Each track of a small classroom robot is driven by one toothed wheel at the rear. Measure from the track's middle plane, outward positive, in mm.

- Shaft: steel hexagon, 3 across flats, coming from inboard and ending at +5.5. The wheel is pushed on from outside and must stay on without a screw.
- Track: 1.2 thick, with windows 3.0 long and 3.4 wide along its middle at 6.36 pitch when fitted. Its mid-thickness runs at 16.2 radius.
- Guide lugs, 1.0 high, line the inside of the track from 3.1 off the middle to its edges at 9.
- Keep outboard of −13.5 and inside +9.
- Torque: 0.092 N m running, 0.39 N m for seconds when the track jams.
- Speed: about 60 rpm.
- 6,000 a year.

At 16.2 mm radius the track's path is 101.8 mm round, which is sixteen pitches of 6.36 mm, so there are sixteen teeth. They stand 2.2 mm above a 15.6 mm band and pass right through the 1.2 mm track. Each is 2.4 mm wide in a 3.4 mm window. Along the track it is 2.4 mm long at the band, in a window of 3.0 mm, and tapers to 0.9 mm at its tip, so it enters and leaves freely. The drum beside the band is 13 mm in radius, well below the lugs.

Moulded ABS makes teeth, web and hub in one shot. The weak point is the hexagon socket. Each flat bears on half its width with pressure rising toward the corner, so 0.39 N m over 9 mm of close fit peaks at 29 MPa. Over 6 mm it would be 43 MPa, about ABS's yield.

Three small crush ribs, 4 mm long, bite 0.1 mm into the fit and hold the wheel on. The socket's closed end stops on the shaft. Inward, the hub continues to −13.2 with a widening socket and a conical mouth. Four ringed holes pierce the 1.4 mm web.

The part in CadQuery (millimetres):

```python
"""Sprocket."""

import cadquery as cq
from math import cos, pi, radians, sin, tan

TRACK_Y = 44.5
DRAFT, PIN_DRAFT = 0.7, 0.6
SLOPE, PIN_SLOPE = tan(radians(DRAFT)), tan(radians(PIN_DRAFT))
FRAME_Y = 31
AXLE_L = 100
END_PLAY = 0.3
HUB_IN = FRAME_Y + END_PLAY - TRACK_Y
HUB_D = 6.2
LEAD_IN = 0.3
DRUM_HALF = 5.5
DRUM_WALL = 1
SPROCKET_R, SPROCKET_DRUM_R, SPROCKET_BAND_HALF, SPROCKET_WEB = 15.6, 13, 1.5, (0.4, 1.8)
SPROCKET_TEETH, TOOTH_TIP_R, TOOTH_ROOT_W, TOOTH_TIP_W, TOOTH_HALF = 16, 17.8, 2.6, 0.9, 1.2  # 6.36 pitch, that of the stretched track
EYE_PCD, EYE_D, EYE_HOLE, EYE_TOP, SPROCKET_NOSE = 14.4, 5.2, 2.4, 2.8, 7.2
HEX_SOCKET = 3.04
CRUSH_RIB_D = 0.6
CRUSH = 0.1
HEX_LAND, CRUSH_L = 9, 4  # the close part of its socket, 29 MPa on the flanks at the peak, and the ribs' length
HEX_AF = 3


def rods(places, d, z0, z1):
    """Plain pins or holes along z."""
    return cq.Workplane("XY", origin=(0, 0, z0)).pushPoints(places).circle(d / 2).extrude(z1 - z0)


def turned(points):
    """A profile of (radius, z) revolved about z."""
    return cq.Workplane("XZ").polyline(points).close().revolve(360, (0, 0, 0), (0, 1, 0))


def polar(r, angle, centre=(0, 0)):
    return centre[0] + r * cos(angle), centre[1] + r * sin(angle)


def hub_side(web):
    """The long inner hub, from the web to its inboard end."""
    return [(HUB_D / 2, web), (HUB_D / 2 - SLOPE * (web - HUB_IN), HUB_IN)]


def drum(r, band_r, band_half, web):
    """A drafted drum with a raised band, from the web's outer face round to its inner face."""
    lean, inside = SLOPE * DRUM_HALF, r - DRUM_WALL
    return [(inside - lean, web[1]), (inside, DRUM_HALF), (r - lean, DRUM_HALF), (r, band_half),
            (band_r, band_half), (band_r, -band_half),
            (r, -band_half), (r - lean, -DRUM_HALF), (inside, -DRUM_HALF), (inside - lean, web[0])]


def socket_d(z):
    """The hex socket's diameter over corners at a height."""
    return 2 * (HEX_SOCKET / 2 + PIN_SLOPE * max(0, land - z)) / cos(pi / 6)


SHAFT_END = AXLE_L / 2 - TRACK_Y

eyes = [polar(EYE_PCD / 2, k * pi / 2) for k in range(4)]
wheel = turned([(0, SPROCKET_NOSE), (HUB_D / 2 - SLOPE * SPROCKET_NOSE, SPROCKET_NOSE), (HUB_D / 2, SPROCKET_WEB[1]),
                *drum(SPROCKET_DRUM_R, SPROCKET_R, SPROCKET_BAND_HALF, SPROCKET_WEB), *hub_side(SPROCKET_WEB[0]), (0, HUB_IN)])
wheel = wheel.edges(">Z").fillet(2 * LEAD_IN)

root = SPROCKET_R - LEAD_IN
tooth = (
    cq.Workplane("XY")
    .polyline([(root, -TOOTH_ROOT_W / 2), (TOOTH_TIP_R, -TOOTH_TIP_W / 2), (TOOTH_TIP_R, TOOTH_TIP_W / 2), (root, TOOTH_ROOT_W / 2)])
    .close()
    .extrude(TOOTH_HALF, both=True)
    .val()
)
teeth = cq.Workplane("XY").polarArray(0, 0, 360, SPROCKET_TEETH).eachpoint(lambda loc: tooth.moved(loc))
wheel = wheel.union(teeth)

wheel = wheel.union(rods(eyes, EYE_D, SPROCKET_WEB[1], EYE_TOP))
wheel = wheel.cut(rods(eyes, EYE_HOLE, SPROCKET_WEB[0], EYE_TOP))

land = SHAFT_END - HEX_LAND
socket = (
    cq.Workplane("XY", origin=(0, 0, SHAFT_END))
    .polygon(6, socket_d(SHAFT_END))
    .workplane(offset=land - SHAFT_END)
    .polygon(6, socket_d(land))
    .workplane(offset=HUB_IN - land)
    .polygon(6, socket_d(HUB_IN))
    .loft(ruled=True)
)
wheel = wheel.cut(socket)

ribs = [polar(HEX_AF / 2 - CRUSH + CRUSH_RIB_D / 2, radians(90 + 120 * k)) for k in range(3)]
rib_end = SHAFT_END - CRUSH_L
rib = turned([(0, rib_end - CRUSH_RIB_D), (CRUSH, rib_end - CRUSH_RIB_D), (CRUSH_RIB_D / 2, rib_end),
              (CRUSH_RIB_D / 2, SHAFT_END), (0, SHAFT_END)]).val()
wheel = wheel.union(cq.Workplane("XY").pushPoints(ribs).eachpoint(lambda loc: rib.moved(loc)))

wheel = wheel.cut(turned([(0, HUB_IN), (HEX_AF / 2 + 2 * LEAD_IN, HUB_IN), (0, HUB_IN + HEX_AF)]))

result = wheel
```
